Where a robot's 72 mm corrugated conduit loops under the wrist, it rubs on the arm and the stone. Three wear rings keep it off. They go on after the conduit is laid, so each is made of two like halves, and this is one half; 360 halves are needed a year. The conduit's grooves have a pitch of 8 mm and leave at least 3.6 mm free at the mouth, down to a diameter of 67 mm. A ring must stay in place along the conduit but turn freely on it, and the conduit must be able to bend where it leaves the ring. Water and grit are everywhere.

The wall is 13.5 mm thick, which leaves material to wear away, but moulded that thick it would sink and hold voids. PA12 printed from powder avoids that, needs no tooling and stands wet abrasion.

The ring is 100 mm outside and 52 mm long. Its bore of 73 mm clears the conduit by 0.5 mm all round, and two ribs down to 68 mm, 8 mm apart, lock it lengthwise. The ribs are 3 mm wide at the foot, which leaves 0.5 mm under them and at least 0.3 mm on each side. A printed part may be off by 0.3 mm or so, and with a closer fit it could bind: a bore of 72.4 mm would clear the conduit by only 0.2 mm, and ribs down to 67 mm, 3.6 mm wide at the foot, would reach as deep as the grooves are sure to be free and leave only 0.1 mm of the 3.6 mm at the mouth. Both mouths open by 3 mm over the last 6, so a bending conduit meets no sharp edge, and the outer edges are bevelled by 6 mm so that they don't catch.

Each half has two clearance holes on one side and two pilot holes on the other, for 3.9 mm tapping screws, so one shape serves for both. The heads are sunk, and about 3 mm can wear away before they touch anything.

CAD program (build123d, mm):

```python
"""Protector."""

from functools import cache
from typing import NamedTuple
from build123d import *

NORMAL = {"+X": (1, 0, 0), "-X": (-1, 0, 0), "+Y": (0, 1, 0), "-Y": (0, -1, 0), "+Z": (0, 0, 1), "-Z": (0, 0, -1)}
PITCH = {3: 0.5, 4: 0.7, 5: 0.8, 6: 1, 8: 1.25, 10: 1.5, 12: 1.75, 16: 2, 20: 2.5, 24: 3}
TAP_DRILL = {3: 2.5, 4: 3.3, 5: 4.2, 6: 5, 8: 6.8, 10: 8.5, 12: 10.2, 16: 14, 20: 17.5, 24: 21}


def spot(way, at, point=(0, 0)):
    """The plane that looks along way, at that coordinate; point holds the two other coordinates in the order x, y, z."""
    k = "XYZ".index(way[1])
    return Plane((*point[:k], at, *point[k:]), x_dir=(0, 1, 0) if way[1] == "X" else (1, 0, 0), z_dir=NORMAL[way])


class Holes(NamedTuple):
    """Drilled from the face at that coordinate. kind: "clear", "ream" or "tap" (d is the thread); head: a counterbore; sink: a countersink;
    fine: the pitch of a fine thread; passage: how deep the tap's drill goes on; turn: the whole pattern is turned so far about z."""
    way: str
    at: float
    points: tuple
    d: float
    depth: float
    kind: str = "clear"
    through: bool = True
    head: tuple = ()
    sink: float = 0
    fine: float = 0
    passage: float = 0
    turn: float = 0

    @property
    def pitch(self):
        return self.fine or PITCH[self.d]

    @property
    def core(self):
        if self.kind == "tap":
            return self.d - self.fine if self.fine else TAP_DRILL[self.d]
        return self.d - 0.3 if self.kind == "ream" else self.d

    @property
    def drilled(self):
        if self.through or self.kind == "clear":
            return self.depth
        return self.passage or self.depth + (3 * self.pitch if self.kind == "tap" else 0.5)

    @property
    def point(self):
        """The drill's point, where it is drawn: under a pin."""
        return 0.3 * self.core if self.kind == "ream" and not self.through else 0

    def places(self, lift=0):
        return [Rot(0, 0, self.turn) * spot(self.way, self.at, p).offset(lift).location for p in self.points]

    def solids(self):
        line = [(0, 0), (self.d / 2, 0)]
        if self.head:
            line = [(0, 0), (self.head[0] / 2, 0), (self.head[0] / 2, -self.head[1]), (self.d / 2, -self.head[1])]
        if self.sink:
            line = [(0, 0), (self.sink / 2, 0), (self.d / 2, (self.d - self.sink) / 2)]
        line.append((self.d / 2, -self.depth))
        if self.drilled > self.depth:
            line += [(self.core / 2, -self.depth), (self.core / 2, -self.drilled)]
        one = spun([*line, (0, -self.drilled - self.point)])
        return [place * one for place in self.places()]

    def threads(self):
        return [{"male": False, "d": self.d, "pitch": self.pitch, "from": xyz(a), "to": xyz(b)} for a, b in zip(self.places(), self.places(-self.depth))]


def half_section(points):
    return Face(Wire.make_polygon([(r, 0, z) for r, z in points]))


def spun(points):
    return Solid.revolve(half_section(points), 360, Axis.Z)


def machine(*features):
    """Takes the features out of the piece that is being built."""
    for feature in features:
        add(feature.solids(), mode=Mode.SUBTRACT)


def xyz(place):
    return [round(v, 4) for v in place.position]


TAPPING = (3.9, 19, 7.4)  # screw for plastics: diameter, length, head
CONDUIT = 72
CORRUGATION = (8, 68, 2.5)  # the conduit's pitch, and the diameter and mean width of the ribs that lock into its grooves


def ribs(bore, middle, count):
    """The points of a bore's profile round so many ribs."""
    pitch, d, width = CORRUGATION
    return [(r / 2, middle + (k - (count - 1) / 2) * pitch + z * width) for k in range(count) for r, z in ((bore, -0.6), (d, -0.4), (d, 0.4), (bore, 0.6))]


RING_BORE = CONDUIT + 1  # turns freely, even if the print is off by 0.3
PROTECTOR_SIZE = (100, 52)
RING_SCREW_R, RING_LUG = 42.5, 6  # from the axis; the wall under a screw's head


@cache
def make_ring_half(profile, levels):
    d, length, head = TAPPING
    with BuildPart() as half:
        revolve(half_section(profile), Axis.Z, 180)
        for z in levels:
            machine(Holes("+Y", 60, ((RING_SCREW_R, z),), d + 0.5, 60, head=(head + 0.6, 60 - RING_LUG)), Holes("-Y", 0, ((-RING_SCREW_R, z),), 0.75 * d, length - RING_LUG + 2))
    return half.part


PROTECTOR_SCREWS = (-12, 12)

r, a = PROTECTOR_SIZE[0] / 2, PROTECTOR_SIZE[1] / 2
inside = [(RING_BORE / 2 + 3, -a), (RING_BORE / 2, 6 - a), *ribs(RING_BORE, 0, 2), (RING_BORE / 2, a - 6), (RING_BORE / 2 + 3, a)]

result = make_ring_half(((r - 6, -a), (r, 6 - a), (r, a - 6), (r - 6, a), *inside[::-1]), PROTECTOR_SCREWS)
```
